The track frame of a small demolition robot consists of an inner plate, a folded top and an outer side, and its rear end has to be shut just ahead of the drive sprocket. Measured from the track's middle plane and the wheels' axis, the inner plate's face lies 53.65 mm inboard, the outer side's outer face 60 mm outboard, the top 70 mm up and the lower edge 63 mm down; the fold's outside radius is 18.35 mm. The sprocket's teeth pass 32 mm behind the frame's end. The drive hangs on the inner plate behind the frame, and the track pulls on it with up to 11 kN, 60 mm off that plate's middle. Mud and stones pack in here. We build 400 frames a year.

The track's offset pull bends the inner plate sideways by 11 kN × 60 mm = 660 N·m. An end plate ties that plate to the top and the outer side, so that the whole frame takes the moment.

I cut it from 12.7 mm S355. If it had to carry everything in bending, it would see 660,000 / (137 × 12.7² / 6) = 179 MPa. A 6.35 mm plate would see four times that and yield. The sprocket's teeth still pass 19 mm behind it.

The plate butts against the frame's end and stands 4 mm proud of the top and the outer side, which gives a ledge for a fillet weld. Its upper outer corner has a 22.35 mm radius, so that the ledge stays even round the fold. Inboard it ends square against the inner plate. Laser cutting gives the whole outline, and nothing needs machining.

The part in CadQuery (millimetres):

```python
"""Frame end. X runs outward from the track's middle."""

import cadquery as cq

T6 = 6.35
T13 = 12.7
BEND = {T6: 12}  # inside radius for each plate
FRAME_HALF = 60
FRAME_TOP = 70
FRAME_LOW = -63
FRAME_END_PROUD = 4  # the plate that shuts the frame's rear end stands over its top and side, for the weld

FRAME_IN = FRAME_HALF - T6

out, top = FRAME_HALF + FRAME_END_PROUD, FRAME_TOP + FRAME_END_PROUD
end = (
    cq.Workplane("XY", origin=(-FRAME_IN, FRAME_LOW, 0))
    .box(out + FRAME_IN, top - FRAME_LOW, T13, centered=(False, False, True))
    .edges("|Z and >X and <Y")
    .fillet(6)
    .edges("|Z and >X and >Y")
    .fillet(BEND[T6] + T6 + FRAME_END_PROUD)
)

result = end
```
